The customer's gripper bolts to this part, the rotating end of a robot wrist. Its face follows ISO 9409-1-40-4-M6: a 50 h8 pilot, a 25 H7 recess, and four M6 and a 6 H7 pin hole on a 40 mm circle.

Behind that face, measured from it: a lip seal for a 50 mm shaft covers 7.5 to 11.5 mm. A crossed roller bearing, 30 x 55 x 10, has its inner ring from 15 to 25 mm and must be clamped there. The reducer's output cup has its face at 28.6 mm, and a 0.15 mm diamond-coated friction shim lies between it and the flange, which ends at 28.45 mm. The cup has an 11 mm centring bore and six holes for M3 on a 19 mm circle; its boss is 3.6 mm thick, with a 1.5 mm plate under the screw heads.

The load is 10 kg with its centre 50 mm out, and 34 N m of peak torque. Tools are changed often, in dust and splashing water. A zero mark in line with the pin hole must be readable from the side. 1,500 a year.

Threads that are used often and a lip seal running on the rim both call for steel. The flange is one piece of 42CrMo4, turned, drilled from both sides, ground and nickel plated against splash water. The seal's track is induction hardened.

The head is 50 mm across and 14 mm thick, so one ground surface serves as the tool's pilot and the seal's track. The M6 threads are 9.5 mm deep and blind, which keeps water out of the bearing. The recess is 6 mm deep.

Behind the head a 37 mm shoulder meets the bearing's inner ring only, clear of the outer one. The seat is 30 mm, followed by an M28 x 0.75 thread for a ring nut. A relief between them lets the nut press the ring home.

The end face takes six M3, 8 mm deep, and a 10.99 mm pin centres the cup. Torque passes through the friction shim into this face and not through the nut. A 1 mm groove in the rim, in line with the pin hole, marks zero.

The part in OpenSCAD (millimetres):

```openscad
/* Tool flange. The tool's face lies at z = -90 and looks down, so a distance from that face is z + 90. */

$fn = 96;
eps = 0.01;

EDGE = 0.5;  // lead-in on turned edges and bores
SLIDE = 0.01;
DRILL_POINT = 0.18;  // height of a 140 degree point, in diameters
REAM_STOCK = 0.2;  // a reamed hole is drilled so much smaller and deeper
REAM_RUN_OUT = 1;
M3 = [3, 0.5];  // diameter, pitch
M6 = [6, 1];

OUTPUT_BEARING_BORE = 30;
WAVE_FACE = -61.4;
WAVE_BOSS_T = 3.6;
WAVE_BORE = 11;
OUTPUT_SCREWS = [19, 6];  // pitch circle, count
WASHER_RING_T = 1.5;
OUTPUT_THREAD = 8;
GRIP_SHIM = 0.15;  // diamond-coated, so that six M3 of class 12.9 carry 110 N m from the flexspline straight into the flange
FLANGE_HUB = WAVE_FACE - GRIP_SHIM;
OUTPUT_SEAT = WAVE_FACE + WAVE_BOSS_T + WASHER_RING_T;
OUTPUT_FOOT = -75;
OUTPUT_TOP = -65;
CLAMP_THREAD_D = 28;
CLAMP_RELIEF = [26.8, 1.2];  // diameter, width
FLANGE_FACE = -90;
TOOL_SCREWS = [40, 4, 45];  // pitch circle, count, first angle
TOOL_PIN_AT = [20, 0];
TOOL_PIN = [6, 7];  // diameter, depth
TOOL_THREAD = 9.5;
FLANGE_RIM = [50, -76];  // diameter, upper end
FLANGE_STEP_D = 37;
FLANGE_IN = [25, FLANGE_FACE + 6];  // diameter, floor
ZERO_LINE = [1, 4];  // zero mark, in line with the tool's pin: width, length along the rim

module circle_of(d, count, first = 0) {
    for (k = [0 : count - 1])
        rotate([0, 0, first + 360 * k / count])
            translate([d / 2, 0, 0])
                children();
}

// A hole down from the origin, by the points [radius, level] of its wall.
module stepped_hole(wall, point = 0) {
    rotate_extrude()
        polygon(concat(
            [[0, eps], [wall[0][0], eps]],
            wall,
            [[0, wall[len(wall) - 1][1] - point]]
        ));
}

// A blind thread with its core hole.
module tapped(screw, depth) {
    d = screw[0];
    pitch = screw[1];
    core = (d - pitch) / 2;
    stepped_hole([
        [d / 2, -depth],
        [core, -depth],
        [core, -depth - 2.5 * pitch]
    ], 2 * core * DRILL_POINT);
}

// A blind dowel hole.
module reamed(d, depth) {
    core = (d - REAM_STOCK) / 2;
    stepped_hole([
        [d / 2, -depth],
        [core, -depth],
        [core, -depth - REAM_RUN_OUT]
    ]);
}

module turned_flange() {
    bore = FLANGE_IN[0] / 2;
    rim = FLANGE_RIM[0] / 2;
    step = FLANGE_STEP_D / 2;
    seat = OUTPUT_BEARING_BORE / 2;
    seat_end = OUTPUT_TOP - CLAMP_RELIEF[1];
    seat_edge = 0.3;
    relief = CLAMP_RELIEF[0] / 2;
    thread = CLAMP_THREAD_D / 2;
    spigot = (WAVE_BORE - SLIDE) / 2;
    top = OUTPUT_SEAT - 0.5;

    rotate_extrude($fn = 192)
        polygon([
            // recess in the tool's face
            [0, FLANGE_IN[1]],
            [bore, FLANGE_IN[1]],
            [bore, FLANGE_FACE + EDGE],
            [bore + EDGE, FLANGE_FACE],
            // rim
            [rim - EDGE, FLANGE_FACE],
            [rim, FLANGE_FACE + EDGE],
            [rim, FLANGE_RIM[1] - EDGE],
            [rim - EDGE, FLANGE_RIM[1]],
            // shoulder under the bearing
            [step, FLANGE_RIM[1]],
            [step, OUTPUT_FOOT - EDGE],
            [step - EDGE, OUTPUT_FOOT],
            // bearing seat
            [seat, OUTPUT_FOOT],
            [seat, seat_end - seat_edge],
            [seat - seat_edge, seat_end],
            // clamp thread and its relief
            [relief, seat_end],
            [relief, OUTPUT_TOP],
            [thread, OUTPUT_TOP],
            [thread, FLANGE_HUB - EDGE],
            [thread - EDGE, FLANGE_HUB],
            // spigot
            [spigot, FLANGE_HUB],
            [spigot, top - EDGE],
            [spigot - EDGE, top],
            [0, top]
        ]);
}

difference() {
    turned_flange();

    translate([0, 0, FLANGE_FACE]) rotate([180, 0, 0]) {
        circle_of(TOOL_SCREWS[0], TOOL_SCREWS[1], TOOL_SCREWS[2])
            tapped(M6, TOOL_THREAD);
        translate(TOOL_PIN_AT)
            reamed(TOOL_PIN[0], TOOL_PIN[1]);
        translate([FLANGE_RIM[0] / 2, 0, -ZERO_LINE[1]])
            cylinder(d = ZERO_LINE[0], h = ZERO_LINE[1] + eps);
    }

    translate([0, 0, FLANGE_HUB])
        circle_of(OUTPUT_SCREWS[0], OUTPUT_SCREWS[1])
            tapped(M3, OUTPUT_THREAD);
}
```
